At the loading end of our wet grinder a fixed sheet guard wraps over the end of the machine, and a sliding hood closes into it. The guard's front edge needs a rim that the hood's front can close behind, so that no spray gets out.

Take the guard's outer end face and the base's deck as datums. The guard is 3 mm mild steel. Its outside rises to 725 mm, turns over with a 100 mm radius and runs 245 mm inward from the end face. Its front edge stands 3 mm behind the base's front plane.

When shut, the hood's front panel lies 20 mm behind that plane. Its edge is then 15 mm from the end face, and its top is at 716 mm with an 88 mm corner radius. A rubber strip 16 mm thick goes behind the rim's inner edge and needs 10 mm of flat to be glued on. There is no load but knocks. We need 25 a year.

This is a flat frame that turns the guard's open edge into a lip. It is cut by laser from 3 mm mild steel, the same as the guard, so the two weld together without trouble. On the guard's front edge it comes flush with the base's front plane.

The outer edge follows the guard's outline, with its 100 mm shoulder, so nothing stands proud. The foot ends 2 mm above the deck.

The inner edge is set by the hood. The upright is 37 mm wide and the hood's edge stops 15 mm from the end face, so they overlap by 22 mm. The top strip is 31 mm high and overlaps the hood's top by 22 mm too. That leaves more than the 10 mm that the rubber needs. The rubber takes up 16 of the 17 mm between rim and hood, so the panel slides past with 1 mm to spare.

The inner corner has a 65 mm radius, which keeps the strip nearly even round the bend. Near the foot the upright widens to 50 mm.

The model, in OpenSCAD:

```openscad
// Guard rim, drawn where it stands on the machine: z is up from the floor, y = 0 is the machine's centre line.
// The guard's outer end face is at x = 135, the deck at z = 930 and the base's front plane at y = -660.

$fn = 192;

BASE_Y = 660;
DECK_Z = 930;
END_X = 138;  // outer face of the end wall
SHEET = 3;
GUARD_X = [END_X - SHEET, 380];
GUARD_Z = [700, 1655];
SHOULDER_R = 100;

RIM_X = 172;  // inner edge of the upright
RIM_Z = 1624;  // lower edge of the top band
RIM_R = 65;

// Points of an arc about a centre, from one angle to another.
function arc(centre, r, from, to) =
    let (steps = ceil($fn * abs(to - from) / 360))
    [for (k = [0:steps])
        let (a = from + (to - from) * k / steps)
        centre + r * [cos(a), sin(a)]];

// The inner edge of the end guard's front rim.
rim_edge = concat(
    [[185, DECK_Z + 2], [185, 1060], [RIM_X, 1076]],
    arc([RIM_X + RIM_R, RIM_Z - RIM_R], RIM_R, 180, 90),
    [[GUARD_X[1], RIM_Z]]
);

module rim() {
    translate([0, SHEET - BASE_Y, 0])
        rotate([90, 0, 0])
            linear_extrude(SHEET)
                polygon(concat(
                    rim_edge,
                    [[GUARD_X[1], GUARD_Z[1]]],
                    arc([GUARD_X[0] + SHOULDER_R, GUARD_Z[1] - SHOULDER_R], SHOULDER_R, 90, 180),
                    [[GUARD_X[0], DECK_Z + 2]]
                ));
}

rim();
```
